- Push button on the display head of a battery-powered measuring tool. Pressed, it joins two comb-shaped tracks on the circuit board; released, it comes back by itself.
- Datum: the board's front face and the button's middle.
- The housing's front face lies 9.4 mm above the board. Its opening is 8.8 x 3.8 mm.
- Two housing ribs, 1.2 mm wide, stand 6.5 mm to the left and right of the middle and end 0.9 mm above the board.
- A frame round the display begins 3.8 mm above the middle of the top buttons. The next button is 14.5 mm below.
- A fingertip must find and press it.
- Oily fingers, fine dust, 10 to 35 °C.
- Each tool has five, so 10,000 a year.

One piece of silicone can be button, spring and contact carrier together, so I compression-mould the key in that.

Its rim is 14.1 x 7.1 mm and 1 mm thick. The ribs end 0.9 mm above the board, so they squeeze the rim by 0.1 mm and hold it without a fastener. It also stays clear of the display's frame.

From the rim a thin sloping skirt rises to the button. It is about 0.5 mm thick at its foot, so it folds under a finger and lifts the button again. Inside hangs a pad of 5.5 x 1.7 mm with a carbon face, 0.6 mm above the board, which joins the tracks when pressed.

The button is 8.3 x 3.3 mm at the top. That leaves about 0.2 mm all round in the opening, so it doesn't rub. It stands 1 mm proud and is still 0.4 mm proud when pressed.

A channel 1 mm wide and 0.3 mm high runs under the rim. Without it, trapped air would work against the stroke.

The model, in CadQuery:

```python
"""Key."""

import cadquery as cq

FRONT = 11
KEY = (8.5, 3.5)
KEY_PROUD = 1
KEY_STROKE = 0.6
KEY_RIM = 1
BOARD_T = 1.6
STANDING = (True, True, False)


def plate(width, height, thickness, radius=0.5):
    return (
        cq.Workplane("XY")
        .box(width, height, thickness, centered=STANDING)
        .edges("|Z")
        .fillet(radius)
    )


def skirt(width, height, levels):
    """A ruled loft through rounded rectangles, each given as (z, grow)"""
    sections = [
        cq.Sketch()
        .rect(width + 2 * grow, height + 2 * grow)
        .vertices()
        .fillet(1 + grow)
        .moved(cq.Location(cq.Vector(0, 0, z)))
        for z, grow in levels
    ]
    return cq.Workplane("XY").placeSketch(*sections).loft(ruled=True)


def key_hollow(width, height):
    """The room under a key's skirt, round its contact, and its air channel"""
    contact = plate(width - 3, height - 1.8, 2).translate((0, 0, KEY_STROKE))
    channel = cq.Workplane("XY").box(1, height + 5, 0.3, centered=STANDING)
    return (
        skirt(width, height, ((0, 1), (KEY_RIM, 1), (2.5, -0.4)))
        .cut(contact)
        .union(channel)
    )


def rubber_key(width, height):
    levels = ((KEY_RIM, 1.6), (3, 0), (FRONT + KEY_PROUD - BOARD_T, -0.1))
    return (
        plate(width + 5.6, height + 3.6, KEY_RIM, 1.5)
        .union(skirt(width, height, levels))
        .faces(">Z")
        .edges()
        .fillet(0.5)
        .cut(key_hollow(width, height))
    )


result = rubber_key(*KEY)
```
